- Fixed catch on a case's lid, which a draw latch on the base pulls down to shut it.
- Datum: seam between lid and base, latch's centre line, outer face of the lid.
- The latch's loop is 1.2 mm round wire with a straight crossbar. Latched, the bar's centre lies 3.9 mm above the seam and 2.6 mm from the face.
- The loop's legs are 20.5 mm apart between centres and pass either side of the catch.
- Pull: about 80 N toward the seam, 112 N at the tight end of tolerances.
- A finger lays the loop on and tips it off outward; it must find its place without aiming.
- Lid wall: 9 mm MDF with a 0.5 mm covering, 46 mm high.
- Fixing: two 3 mm rivets through the lid wall, 10 mm above the seam, with domed heads 5.25 mm across.
- 200,000 a year; in plain sight and handled, in dry rooms.

The loop needs an open hook that pulls close to the wall, since every millimetre of stand-off adds bending. I press it in one piece from 1.2 mm DC01 and plate it with nickel.

An 8 mm tongue curls outward through 150 degrees round a 1.4 mm inside radius, roomy for the 1.2 mm wire. It stops short of a half turn, so its 3 mm lip leans outward and leads the loop in. The curl's lowest point stays 1.9 mm above the seam.

The lip's end stands 6.4 mm out from the face, just where a finger works the loop, and square corners there could scratch it. I round both to 2 mm in the blank, which leaves 4 mm of straight end to lead the wire in, and have the pressing tumbled to take off its burrs before plating.

The wire pulls 2 mm from the middle of the steel. At 112 N that is 224 N·mm on an 8 x 1.2 mm section: 117 MPa in bending if the strip were straight. So tight a curl raises that by a quarter on its inside, to 146 MPa, and tension adds 12. The 158 MPa is over the 140 MPa at which soft DC01 may yield, but only at the skin. The whole section gives way at 140 x 8 x 1.2² / 4 = 403 N·mm, 1.8 times the load, so the hook holds.

The plate is 44 mm long, with two rivet holes 32 mm apart. That puts the rivet heads about 2.5 mm outside the loop's legs.

CAD program (CadQuery, mm):

```python
"""Keeper."""

import math

import cadquery as cq

STEEL = 1.2
RIVET_HOLE = 3.1
RIVET_EDGE = 10
KEEPER_W, KEEPER_RIVETS, HOOK_UP, HOOK_R, HOOK_ANGLE, HOOK_LIP = 8, 32, 4.5, 1.4, 150, 3
LIP_CORNER = 2  # rounded in the blank; burrs are tumbled off before plating


def pair(pitch, middle=0):
    return [middle - pitch / 2, middle + pitch / 2]


LID_RIVETS = [(x, RIVET_EDGE) for x in pair(KEEPER_RIVETS)]


def bend(r, angle, lip=0):
    """Point (y, z) at radius r and angle round the bend, then lip further along the tangent."""
    a = math.radians(angle)
    return (
        HOOK_UP - r * math.sin(a) - lip * math.cos(a),
        STEEL + HOOK_R - r * math.cos(a) + lip * math.sin(a),
    )


plate = (
    cq.Workplane("XY")
    .center(0, RIVET_EDGE + 0.5)
    .rect(KEEPER_RIVETS + 12, 10.5)
    .extrude(STEEL)
    .edges("|Z")
    .fillet(3)
)

outer = HOOK_R + STEEL
tongue = (
    cq.Workplane("YZ")
    .moveTo(RIVET_EDGE, 0)
    .lineTo(HOOK_UP, 0)
    .threePointArc(bend(outer, HOOK_ANGLE / 2), bend(outer, HOOK_ANGLE))
    .lineTo(*bend(outer, HOOK_ANGLE, HOOK_LIP))
    .lineTo(*bend(HOOK_R, HOOK_ANGLE, HOOK_LIP))
    .lineTo(*bend(HOOK_R, HOOK_ANGLE))
    .threePointArc(bend(HOOK_R, HOOK_ANGLE / 2), (HOOK_UP, STEEL))
    .lineTo(RIVET_EDGE, STEEL)
    .close()
    .extrude(KEEPER_W / 2, both=True)
)

rivet_holes = cq.Workplane("XY").pushPoints(LID_RIVETS).circle(RIVET_HOLE / 2).extrude(STEEL)

result = (
    plate.union(tongue)
    .cut(rivet_holes)
    .faces(">Z")  # the lip's end
    .edges("#X")
    .fillet(LIP_CORNER)
)
```
